- Middle ring of a two-axis mount that tilts a drone's motors by ±15 degrees about x and y.
- Datum: the point where the axes cross.
- Outer axis, x: bearings sit in side plates with inner faces at ±26.5. Each stands 0.6 proud and has a 1.0 shim. M3 screws pass through them into the ring.
- Inner axis, y: flanged bearings 3 x 8 x 4, flange 0.9, go into the ring from outside. The motor platform ends at ±24.5, with 1.0 shims.
- The platform's arms reach x ±19, up to 5.5 above the centre, and tilt inside the ring.
- Thrust: 29 N, with vibration. Two control rods can add 48 N along the motor axis.
- One per aircraft, 60 a year.

Stress is small here. Each bearing carries up to (29 + 48) / 2 = 39 N, and an end wall sees about 39 x 41 / 4 / 25 = 16 MPa. Fits and clearances settle the ring.

The plates, bearings and shims put its sides at x ±24.9. At full tilt the platform's arms reach 19 cos 15 + 5.5 sin 15 = 19.8, so the opening is 41 wide and leaves 0.7 a side. The remaining 4.4 of wall takes the M3 threads.

The end walls are 3.1 thick, exactly the bearing's width behind its flange, so the inner races meet the shims. Round these seats, 8 across, the ring is 11 high, which leaves 1.5 of metal. Elsewhere it is 7.

It is milled from 6061 from both sides. The two axes are then drilled straight through in one jig, so that opposite bearings line up.

CAD program (build123d, mm):

```python
"""Gimbal ring."""

from build123d import *

LEAD_IN = 0.3
SEAT = 0.01
RING_IN, RING_X, RING_Y, RING_H, RING_BOSS, RING_PAD, RING_R = (20.5, 25.5), 24.9, 28.6, 7, 11, 7, 10
X = Vector(1, 0, 0)
Y = Vector(0, 1, 0)
SIDES = (1, -1)
ADD = Mode.ADD
CUT = Mode.SUBTRACT
BOTTOM, TOP = (Align.CENTER, Align.CENTER, Align.MIN), (Align.CENTER, Align.CENTER, Align.MAX)


def seat(point, up, along=None):
    """The place of a screw or pin whose head points up."""
    return Plane(origin=point, z_dir=up, x_dir=along).location


F693 = (3, 8, 4, 9.5, 0.9)


def block(xs, ys, zs, mode=ADD, at=(Location(),)):
    """A box between two x, two y and two z."""
    with Locations(*[place * Pos(sum(xs) / 2, sum(ys) / 2, sum(zs) / 2) for place in at]):
        Box(abs(xs[1] - xs[0]), abs(ys[1] - ys[0]), abs(zs[1] - zs[0]), mode=mode)


def boss(places, d, depth, mode=ADD):
    """A cylinder under each place; a negative depth stands on it."""
    with Locations(*places):
        Cylinder(d / 2, abs(depth), align=TOP if depth > 0 else BOTTOM, mode=mode)


def drill(places, d, depth):
    boss(places, d, depth, CUT)


def bore(places, d, depth):
    """A seat under each place, with a lead-in."""
    with Locations(*places):
        Cylinder(d / 2, depth, align=TOP, mode=CUT)
        Cone(d / 2, d / 2 + LEAD_IN, LEAD_IN, align=TOP, mode=CUT)


def ring_outline():
    with BuildSketch() as outline:
        RectangleRounded(2 * RING_X, 2 * RING_Y, RING_R + RING_Y - RING_IN[1])
        RectangleRounded(2 * RING_IN[0], 2 * RING_IN[1], RING_R, mode=CUT)
    return outline.sketch


with BuildPart() as ring:
    extrude(ring_outline(), amount=RING_BOSS / 2, both=True)
    for a in SIDES:
        for b in SIDES:
            block((a * RING_PAD, a * 30), (-30, 30), (b * RING_H / 2, b * RING_BOSS), CUT)
    bore([seat((0, s * RING_Y, 0), s * Y) for s in SIDES], F693[1] - SEAT, RING_Y)
    drill([seat((30, 0, 0), X)], 3, 60)

result = ring.part
```
